When a drone's arm is folded, it comes to rest against a cross bolt in its hinge fork. Design what goes round that bolt.

The fork's cheeks are 59.5 mm apart. An M6 bolt runs through both in 6.2 mm holes and is tightened to about 4.2 kN. The arm's flat back arrives parallel to the bolt, 5 mm from its axis, and touches along some 54 mm.

Between the same cheeks swings the arm's hinge, 59.2 mm wide over its bushes. It must still turn freely once your bolt is tight.

A 50 N shove at the arm's end, 472 mm from the hinge, meets this stop only 18 mm from the hinge: 1.3 kN. Dirt and spray get in. Four an aircraft, 4,000 a year.

The length matters most. The tight bolt draws the cheeks in until they meet this sleeve, so it has to be longer than the 59.2 mm hinge and still slide in between the cheeks. At 59.4 mm it enters with 0.1 mm to spare and leaves the hinge 0.2 mm of play.

The arm's resting place sets the outside at 10 mm. A 7 mm bore clears the bolt and leaves a 1.5 mm wall. Small 0.3 mm bevels reduce the end faces to 31 mm², so 4.2 kN gives 136 MPa. That is about half the yield of 6061-T6, and steel isn't needed.

The arm touches nearly the whole length, so the 1.3 kN shove is spread out and passes to both cheeks. The piece is turned from 12 mm bar, which holds the length closely, then tumbled and anodised against the spray.

The model, in CadQuery:

```python
"""Stop sleeve."""

import cadquery as cq

FORK_GAP = 59.5
COLUMN_L = FORK_GAP - 0.1  # the spacers slide in between the cheeks; bolted up, they leave the bushes 0.2 of play
STOP_D = 10
STOP_WALL = 1.5

result = (
    cq.Workplane("XY")
    .circle(STOP_D / 2)
    .circle(STOP_D / 2 - STOP_WALL)
    .extrude(COLUMN_L)
    .edges("%CIRCLE")
    .edges(cq.selectors.RadiusNthSelector(-1))
    .chamfer(0.3)
)
```
